The team colour of a sports drone has to be visible all round, so a self-adhesive LED strip needs something to run on. That carrier is your part; 1,500 a year.

The strip is 800 mm long, 10 mm wide and 0.3 mm thick, with its LEDs facing outward. It should go once round and leave about 33 mm free at the tail, where a separate round lamp is mounted. The carrier hangs by cable ties under four arms set at 90° to each other, and ties hold the lamp and the radio to it too. Measured from the drone's axis, the motors take up everything to radius 125, and a support ring begins at radius 175.

It holds about 17 g of strip, lamp and radio, and gets crash shocks of 80 g. It should give when it is knocked, weigh about 10 g and cost next to nothing.

A plain band does the job: white polycarbonate strip, 1 mm thick and 10 mm high, cut flat and rolled into a circle. It needs no mould, and polycarbonate gives and springs back when it is hit.

The LED strip sets the radius. Its 800 mm and the 33 mm gap make 833 mm, or 833 / 2π = 132.6 mm at the strip's outer face. Less the strip's 0.3 mm, the band's outside is at 132.3 mm. Its inside, at 131.3 mm, clears the motors by 6 mm.

Bending 1 mm of plastic to this radius strains it by only 1 / (2 × 131.8) = 0.4 %, so it takes the curve without cracking. The band weighs 2π × 131.8 × 10 × 1 mm³ × 0.0012 g/mm³ = 10 g. The height matches the LED strip, which then has backing across its full width. The ends meet with a 0.3 mm gap, which leaves room for cutting tolerance. A band cut flat wants to spring open again, so a separate splice, 27 mm of the same polycarbonate strip, bridges the gap on the inside, with a cable tie round both on each side of the gap.

The model, in OpenSCAD:

```openscad
// Hoop.

$fn = 720;

HOOP_R = 132.3;  // outer face
HOOP_T = 1;
HOOP_H = 10;
HOOP_GAP = 0.3;

half_angle = 180 - HOOP_GAP / 2 / HOOP_R * 180 / PI;

// A piece of a flat ring, between two angles.
module sector(inner, outer, start, end, height) {
    rotate([0, 0, start])
        rotate_extrude(angle = end - start)
            translate([inner, 0])
                square([outer - inner, height]);
}

sector(HOOP_R - HOOP_T, HOOP_R, -half_angle, half_angle, HOOP_H);
```
